Design the shaft for an impact wrench's 20,000 rpm motor, with its pinion. Positions are from the pinion's end.

- Three planets, 20 unshifted teeth, module 1, 20°, at 14 mm centres, up to 9.8. The ratio needs 7 pinion teeth.
- The shaft passes an 11 mm hole up to 24.6.
- Felt seal, for 12 mm: 27.4 to 29.4.
- Bearing 6001 (bore 12): 29.6 to 37.6, pressed on from the pinion end.
- Fan, bore 14.5: 39.1 to 50.1, from the same end.
- Armature on its liner, from the rear: bore 12 from 50.1 to 127.6, then 10 to 161.6.
- A 2 mm insulating washer, then bearing 608 (bore 8): 163.6 to 170.6.

Torque is 1 N m, with estimated knocks of 13 N m at each blow and 22 N m at worst. The pinion runs in grease. Quantity: 60,000 a year.

Seven teeth leave little metal, so the pinion is cut on the shaft itself. I use 42CrMo4, turned from bar, knurled, hobbed, then induction hardened over the teeth, neck and cone.

Shifting the teeth outward by 0.5 mm fits the 14 mm centres and reduces undercut. The root is 5.5 mm across. Behind the 11.5 mm pinion a 5.4 mm neck lets the hob run out, and a cone leads up to the 12 mm shaft; both clear the 11 mm hole.

The neck is the weakest section. At 22 N m its shear is 16 × 22,000 / (π × 5.4³) = 710 MPa, before any notch effect. Unhardened steel would yield at about 450 MPa, so the hard zone must cover it.

The diameters peak at the fan's seat, 14.58 mm, and fall both ways: 12.01 mm for the front bearing; 12.04, 10.04 and 8.01 mm towards the rear. Each part slides freely until it reaches its own diameter, and the armature stops against the fan seat's step.

Straight knurls keep fan and armature from slipping. At 22 N m the 12.04 mm seat must grip with 22,000 / 6.02 = 3,650 N, and a smooth press of 0.04 mm in a plastic liner, which creeps when hot, can't be trusted with that. So ridges of 0.5 mm pitch stand 0.1 mm proud of the diameters above, under the fan (39.1 to 50.1), the armature's stack (72.6 to 122.6) and the commutator (142.6 to 158.6). Under the stack 76 ridges share the load, with 3,650 / (76 × 50 × 0.1) = 9.6 MPa on their flanks.

The part in FreeCAD (millimetres):

```python
"""Rotor shaft."""

import math
import FreeCAD as App
import Part
from FreeCAD import Vector

MODULE = 1
SUN_TEETH = 7
SUN_SHIFT = 0.5
SUN_R = 4.8
PINION_L = 11.5
SHAFT_L = 171
NECK = [(2.7, PINION_L + 2.5), (2.7, PINION_L + 11.5)]  # where the hob runs out; it is hardened with the teeth
NECK_FILLET = 1
SHAFT = [(SUN_R - 0.5, 0), (SUN_R, 0.5), (SUN_R, PINION_L), *NECK, (6.005, 26.5), (6.005, 37.6), (7, 37.6), (7.29, 38.6), (7.29, 50.1), (6.02, 50.1), (6.02, 124.6), (5.02, 126.6),
         (5.02, 161.6), (4.004, 161.6), (4.004, SHAFT_L - 0.5), (3.5, SHAFT_L)]
SEAM = 23.2  # degrees; the seam of the turned faces lies between the teeth and between the ridges of every knurl
KNURLS = [(7.29, 39.1, 50.1), (6.02, 72.6, 122.6), (5.02, 142.6, 158.6)]  # radius, start and end of the seats of fan, stack and commutator
KNURL_PITCH = 0.5
KNURL_H = 0.1  # the ridges' height above the seat; the hollows that the wheel presses between them are not drawn


def turned(corners):
    """An outline (r, z) revolved about Z."""
    points = [Vector(r, 0, z) for r, z in corners]
    face = Part.Face(Part.makePolygon(points + points[:1]))
    return face.revolve(Vector(0, 0, 0), Vector(0, 0, 1), 360)


def on_centre(corners):
    return [(0, corners[0][1]), *corners, (0, corners[-1][1])]


def polar(r, a, z=0):
    return Vector(r * math.cos(a), r * math.sin(a), z)


def spline(points):
    curve = Part.BSplineCurve()
    curve.interpolate(points)
    return curve.toShape()


def gear(teeth, root, tip, thickness):
    """An involute outline of 20 degrees, with a tooth on +X."""
    base = MODULE * teeth / 2 * math.cos(math.radians(20))

    def involute(r):
        a = math.acos(base / r)
        return math.tan(a) - a

    def half(r):
        return thickness / (MODULE * teeth) + involute(MODULE * teeth / 2) - involute(max(r, base))

    pitch, start = 2 * math.pi / teeth, max(root, base)
    radii = [start + (tip - start) * k / 4 for k in range(5)]
    edges = []
    for a in (k * pitch for k in range(teeth)):
        if root < base:
            edges.append(Part.LineSegment(polar(root, a - half(root)), polar(base, a - half(base))).toShape())
        edges.append(spline([polar(r, a - half(r)) for r in radii]))
        edges.append(Part.Arc(polar(tip, a - half(tip)), polar(tip, a), polar(tip, a + half(tip))).toShape())
        edges.append(spline([polar(r, a + half(r)) for r in reversed(radii)]))
        if root < base:
            edges.append(Part.LineSegment(polar(base, a + half(base)), polar(root, a + half(root))).toShape())
        edges.append(Part.Arc(polar(root, a + half(root)), polar(root, a + pitch / 2), polar(root, a + pitch - half(root))).toShape())
    return Part.Face(Part.Wire(edges))


def tooth(shift):
    return MODULE * (math.pi / 2 + 2 * shift * math.tan(math.radians(20)))


def knurl(r, start, end):
    """Straight ridges along Z, on a seat of radius r."""
    count = round(2 * math.pi * r / KNURL_PITCH)
    corners = []
    for k in range(2 * count):
        a, reach = k * math.pi / count, r + (KNURL_H if k % 2 else -KNURL_H)
        corners.append(polar(reach, a, start))
    return Part.Face(Part.makePolygon(corners + corners[:1])).extrude(Vector(0, 0, end - start))


shaft = turned(on_centre(SHAFT))
neck_edges = [e for e in shaft.Edges if isinstance(e.Curve, Part.Circle) and abs(e.Curve.Radius - NECK[0][0]) < 1e-6]
shaft = shaft.makeFillet(NECK_FILLET, neck_edges)
shaft.rotate(Vector(0, 0, 0), Vector(0, 0, 1), SEAM)
for r, start, end in KNURLS:
    shaft = shaft.fuse(knurl(r, start, end))

cut_length = NECK[0][1] + 1
sun = gear(SUN_TEETH, MODULE * (SUN_TEETH / 2 - 1.25 + SUN_SHIFT), SUN_R + 0.05, tooth(SUN_SHIFT)).extrude(Vector(0, 0, cut_length))
tooth_gaps = Part.makeCylinder(SUN_R + 1, cut_length).cut(sun)

result = shaft.cut(tooth_gaps).removeSplitter()
Part.show(result)
```
